- Covers a potted junction box behind a solar module. The potting is the seal; this piece shields it from knocks and sun.
- Datum: the centre of the box's rim.
- The rim is 80 × 36 mm outside with 4 mm corners, and 76.4 × 32.4 mm inside. Potting stands 2.5 mm below it.
- Four catches on the long sides, 9 mm wide at x = ±26, stand out to y = ±19 at the rim. Their undersides are 8 mm down, at y = ±18.86.
- Room: 8 mm above the rim, 19 mm below it outside the box.
- A machine presses it on in one stroke and may be 1 mm off. It is rarely, if ever, taken off again.
- −40 to +85 °C outdoors, flame-retardant, black.
- 3,000,000 a year, from simple tooling.

Four hooks moulded in one piece with the cover need no screws and close in one stroke. The material is flame-retardant polycarbonate, 1.8 mm thick.

Each hook is 7 mm wide and catches 0.7 mm under its catch, with 0.3 mm of play in height. On the way it bends out 0.84 mm. With the cover taken as rigid, the strain is 1.5 × 1.8 × 0.84 / 8.5² = 3%, which suits a lid snapped on once but not one opened often.

A window above each barb lets the mould form the catching face from the top, so no slides are needed. The windows open outside the box's room.

The hook tips flare to y = 20, 1 mm outside the catches. A rib fits the opening with 0.2 mm of play and has a 0.8 mm chamfer. Together they gather a lid that starts 1 mm off. The rib is 2 mm deep and stops 0.5 mm above the potting.

The model, in build123d:

```python
"""Lid."""

from math import radians, tan
from build123d import *

BOX_L = 80
BOX_W = 36
BOX_R = 4
WALL = 1.8
DRAFT = 1
SHUT_OFF = 3
LID_W = 45
CATCH_X = 26
CATCH_H = 8
CATCH_OUT = 1
CATCH_PLAY = 0.3
HOOK_W, HOOK_T, HOOK_BITE, HOOK_NOSE = 7, 1.8, 0.7, 4.5
LID_PLAY, LID_RIB, LID_RIB_H, LEAD_IN = 0.2, 1.3, 2, 0.8
HOOK_Y, HOOK_L = BOX_W / 2 + CATCH_OUT + LID_PLAY, CATCH_H + CATCH_PLAY
BARB_Y = BOX_W / 2 + CATCH_OUT - CATCH_H * tan(radians(DRAFT)) - HOOK_BITE


def hook_windows():
    """The room above each barb, open through the lid."""
    with BuildPart() as windows:
        with BuildSketch(Plane.XY.offset(WALL)), Locations((CATCH_X, (BARB_Y + HOOK_Y) / 2)):
            flare = 2 * (HOOK_L + WALL) * tan(radians(SHUT_OFF))
            Rectangle(HOOK_W + flare, HOOK_Y - BARB_Y + flare)
        extrude(amount=-HOOK_L - WALL, taper=SHUT_OFF)
        mirror(about=Plane.XZ)
        mirror(about=Plane.YZ)
    return windows.part


root, tip = HOOK_Y + HOOK_L * tan(radians(SHUT_OFF)), -HOOK_L - HOOK_NOSE
with BuildPart() as lid:
    with BuildSketch(Plane.YZ.offset(CATCH_X)):
        Polygon((root, 0), (HOOK_Y, -HOOK_L), (BARB_Y, -HOOK_L), (BARB_Y, -HOOK_L - 0.5),
                (HOOK_Y + LEAD_IN, tip), (HOOK_Y + 0.75 * HOOK_T, tip), (root + HOOK_T, 0), align=None)
    extrude(amount=HOOK_W / 2, both=True)
    with BuildSketch(), Locations((CATCH_X, HOOK_Y)):
        Rectangle(HOOK_W, HOOK_W)
    extrude(amount=tip, taper=DRAFT, mode=Mode.INTERSECT)
    mirror(about=Plane.XZ)
    mirror(about=Plane.YZ)
    with BuildSketch():
        RectangleRounded(BOX_L, LID_W, BOX_R)
    extrude(amount=WALL, taper=DRAFT)
    fillet(lid.edges().group_by(Axis.Z)[-1], 0.5)
    add(hook_windows(), mode=Mode.SUBTRACT)
    with BuildSketch():  # rib that locates it in the box
        inset = WALL + LID_PLAY
        RectangleRounded(BOX_L - 2 * inset, BOX_W - 2 * inset, BOX_R - inset)
        offset(amount=-LID_RIB, mode=Mode.SUBTRACT)
    extrude(amount=-LID_RIB_H)
    chamfer(lid.faces(Select.LAST).sort_by(Axis.Z)[0].outer_wire().edges(), LEAD_IN)

result = lid.part
```
